Users open this cap every time they change a glue cartridge, and some will forget to let the air out first. It must not fly off when they do.

It screws on the upper end of a pressure tube. From the tube's 58 mm shoulder upward: an M56 x 1.5 male thread from 3 to 23 mm, then a plain pilot of 53.9 mm from 24 to 32 mm, where the tube ends with a small lead-in. The cartridge inside ends at 31 mm. Air comes in on the axis through a G1/4 fitting with 7 mm of thread. Working pressure is 4.5 bar. We build 300 machines a year with one cap each.

The danger is a cap that still holds pressure on its last turn of thread. I put the seal at the far end, behind the thread: a 53.5 x 2 ring in a groove 28 mm from the mouth, on the tube's plain pilot. After about 4 mm of unscrewing the ring has left the pilot, while about 19 mm of thread still holds. But the thread alone then gives the air no proper way out: there is only its play, some 0.2 mm² along 19 / 1.5 = 13 turns or 2.2 m, and a line left open keeps feeding the holder. With that alone the cap can still come to its last turn under pressure and fly off. So eight 4 mm holes go through its wall, evenly spaced, 23 mm from the mouth and deburred inside. They lie outside the ring while the cap is shut, and stand fully clear of the tube's end after 11 mm of unscrewing, with 12 mm of thread still holding. Their 100 mm² are eight times the air line's 4 mm bore, so a line left open at 4.5 bar keeps only about 0.1 bar in the holder, and the cap is pushed with 0.01 x π/4 x 54² = some 25 N while all eight are free. But a hand round the cap covers some of them: with four covered, about 0.45 bar and 100 N are left, which takes a firm grip on the last turn. If the cap slips from the hand, the holes are free again, and the air that blows out warns the user over the last 12 / 1.5 = 8 turns. With only four holes, the 100 N would be there before a finger covers any.

At 4.5 bar the cap is pushed with 0.45 x π/4 x 54² = 1,030 N, little for 20 mm of M56 thread. The thinnest wall, 1.4 mm outside the ring's groove, sees about 0.45 x 28.6 / 1.4 = 9 MPa.

The bore is 34 mm deep, so the cap meets the tube's shoulder before its end. The 8 mm roof is set by the fitting's 7 mm thread. The outside is 60 mm across and 42 mm high. I turn it from 6061 bar and anodise it, which keeps it light on a moving head.

The model, in FreeCAD:

```python
"""Holder cap."""

import FreeCAD as App
import Part
from FreeCAD import Vector

UP = Vector(0, 0, 1)
G_QUARTER = (13.16, 1.337)
CUP_D = 60
LID_H = 42
LID_ROOF = 8
HOLDER_THREAD = (56, 1.5)
END_GAP = 2
PILOT_D = 54
PILOT_L = 8
GLAND_D = 57.2
GLAND_W = 2.65
LID_THREAD_L = LID_H - LID_ROOF - END_GAP
VENTS, VENT_D, VENT_Z = 8, 4, 23  # between mouth and ring; they clear the tube's end while 12 mm of thread still holds


def spin(profile):
    """Revolves (diameter, z) corners about z."""
    points = [Vector(d / 2, 0, z) for d, z in profile]
    face = Part.Face(Part.makePolygon(points + points[:1]))
    return face.revolve(Vector(0, 0, 0), UP, 360)


def groove(root, top, z, width):
    return spin([(root, z - width / 2), (top, z - width / 2), (top, z + width / 2), (root, z + width / 2)])


def tube_socket(length):
    """For an end of the tube: thread, then a plain bore with the ring's groove. The ring lets go while the thread still holds."""
    thread = Part.makeCylinder(HOLDER_THREAD[0] / 2, length - PILOT_L + 0.5)
    bore = Part.makeCylinder(PILOT_D / 2, length + END_GAP)
    gland = groove(PILOT_D - 1, GLAND_D, length - PILOT_L / 2, GLAND_W)
    return [thread, bore, gland]


cap = spin([(0, 0), (CUP_D - 1, 0), (CUP_D, 0.5), (CUP_D, LID_H - 1.5), (CUP_D - 3, LID_H), (0, LID_H)])
for tool in tube_socket(LID_THREAD_L):
    cap = cap.cut(tool)

# vent holes, deburred inside
vent = Part.makeCylinder(VENT_D / 2, 8, Vector(CUP_D / 2 - 4, 0, VENT_Z), Vector(1, 0, 0))
for i in range(VENTS):
    cap = cap.cut(vent.rotated(Vector(0, 0, 0), UP, i * 360 / VENTS))

cap = cap.cut(Part.makeCylinder(G_QUARTER[0] / 2, LID_H))  # G1/4

result = cap.removeSplitter()
Part.show(result)
```
